Halfway down a robot's hollow leg, a cross plate must tie the two walls together and support the servos that lie above and below it. From the leg's centre, the walls' inner faces are at ±6.15 mm, each wall is 4 mm thick and has an opening of 5.15 x 4.15 mm at its middle; across them, one servo's ear rests on the plate at +6.2 mm and the other's at -6.2 mm, and a stalled servo pushes the walls apart with 8 N. A flat lead, 3.3 mm wide from wall to wall and 1.1 mm thick, has to cross from one side of the leg to the other past this plate. The yearly need is 200, for dry rooms.

The ears set one width, 12.4 mm, and the walls the other, 12.3 mm. What remains to decide is how the plate holds the walls and lets the lead by.

Two tabs, 5 mm wide, pass right through the walls and are glued. The glue round one tab covers 2 x (5 + 4) x 4 = 72 mm², so 8 N loads it with 0.1 MPa.

The lead gets a slot 4 mm wide that is open at one edge, so it can be laid in from the side and need not be threaded. The slot stops 3 mm short of the other edge, which holds the two halves together and gives one ear its full support. The other ear still rests on 4.15 mm of wood on each side of the slot.

It is laser-cut from 4 mm birch plywood, which suits the openings in the walls.

The model, in FreeCAD:

```python
"""Leg middle plate."""

import FreeCAD as App
import Part
from FreeCAD import Vector

T = 4  # birch plywood; every notch and mortise follows the sheet's measured thickness
SERVO_W = 12.2
SERVO_UP = 6.8
LEG_IN = 13  # the side plates' inner faces, from the middle
LEG_CAVITY = SERVO_W + 0.1  # follows the servos' measured width
PLATE_TAB_W = 5
EAR_Y = LEG_IN - SERVO_UP  # the ears' underside, from the middle
LEG_SLOT_W = 4
MIDDLE_BRIDGE = 3


def span(x0, x1, y0, y1):
    """A box between limits, as thick as the sheet."""
    return Part.makeBox(x1 - x0, y1 - y0, T, Vector(x0, y0, 0))


plate = span(-EAR_Y, EAR_Y, -LEG_CAVITY / 2, LEG_CAVITY / 2)  # its edges back the inner ear of each servo
tabs = span(-PLATE_TAB_W / 2, PLATE_TAB_W / 2, -LEG_CAVITY / 2 - T, LEG_CAVITY / 2 + T)
slot = span(-EAR_Y, EAR_Y - MIDDLE_BRIDGE, -LEG_SLOT_W / 2, LEG_SLOT_W / 2)  # open, so that the ankle's lead is laid in

result = plate.fuse(tabs).cut(slot).removeSplitter()
Part.show(result)
```
